A small wheel on a sanding head needs something to turn on.

1. Wheel: 75 mm diameter, 22 mm wide, plain 12 mm bore. It must spin freely without wobbling.
2. Support: a flat steel arm, 6 mm thick. An M8 screw passes through it and through this piece; a washer of 16 mm outside diameter and a lock nut close the far end.
3. The nut is fully tightened, yet the wheel must not be clamped.
4. Tyre and arm stay at least 8 mm apart.
5. Load: 104 N across the axis, at the wheel's middle, and up to 73 N sideways at the tyre's tread.
6. Slow rolling in dust and rain.

With two on each head, the year's need is 60.

Tightening the nut fully without gripping the wheel calls for a sleeve slightly longer than the wheel. This one is turned from cold-drawn C45 bar and zinc plated against rain.

Its journal is 11.9 mm across, 0.1 mm under the wheel's bore, and 22.4 mm long for a 22 mm wheel. The washer lands on the sleeve's end, and the wheel keeps 0.4 mm of side play.

Toward the arm the sleeve widens to an 18 mm collar, 12 mm long. The collar sets the wheel off the arm, guides its inner side, and gives the clamped joint a broad foot that resists tipping.

The 8.1 mm bore fits the M8 screw closely, so the sleeve stays centred. Its wall is 1.9 mm. With 104 N acting 11.2 mm from the collar and 73 N at the tyre's 37.5 mm radius, 3.9 N m over 130 mm³ is 30 MPa. The nut adds far more: an M8 screw of class 8.8, tightened to 25 N m, pulls about 17 kN, and over the wall's 60 mm² that is 285 MPa. Together they make 315 MPa. Cold-drawn C45 yields at about 400 and holds; normalised bar, at about 305, could give way. The size follows from the wheel's bore, and leaves no room for the full torque of a stronger screw.

The model, in build123d:

```python
"""Wheel axle. A sleeve that the axle screw clamps to the arm; the wheel turns on it."""

from build123d import *

WHEEL_W = 22
WHEEL_BORE = 12
ARM_T = 6
AXLE_BORE, AXLE_COLLAR, AXLE_STAND, WHEEL_PLAY = 8.1, 18, 12, 0.4
AXLE_NUT = ARM_T + AXLE_STAND + WHEEL_W + WHEEL_PLAY
EDGE = 0.5


def stepped(outside, inside=(), start=0, edge=EDGE):
    """The half section of a turned piece from (diameter, up to z) steps; corners that stand out are chamfered."""
    def side(steps):
        return [(d / 2, z) for (d, to), since in zip(steps, [start] + [to for _, to in steps]) for z in (since, to)]

    points = side(outside) + side(inside or [(0, outside[-1][1])])[::-1]
    outline = []
    for before, here, after in zip(points[-1:] + points, points, points[1:] + points[:1]):
        come, go = Vector(here) - Vector(before), Vector(after) - Vector(here)
        if edge and here[0] and come.cross(go).Z > 0 and min(come.length, go.length) >= 2 * edge + 0.2:
            outline += [Vector(here) - come.normalized() * edge, Vector(here) + go.normalized() * edge]
        else:
            outline.append(Vector(here))
    with BuildSketch(Plane.XZ) as section:
        Polygon(*[(p.X, p.Y) for p in outline], align=None)
    return section.sketch


with BuildPart() as axle:
    revolve(stepped([(AXLE_COLLAR, ARM_T + AXLE_STAND), (WHEEL_BORE - 0.1, AXLE_NUT)], [(AXLE_BORE, AXLE_NUT)], start=ARM_T, edge=0.2), Axis.Z)

result = axle.part
```
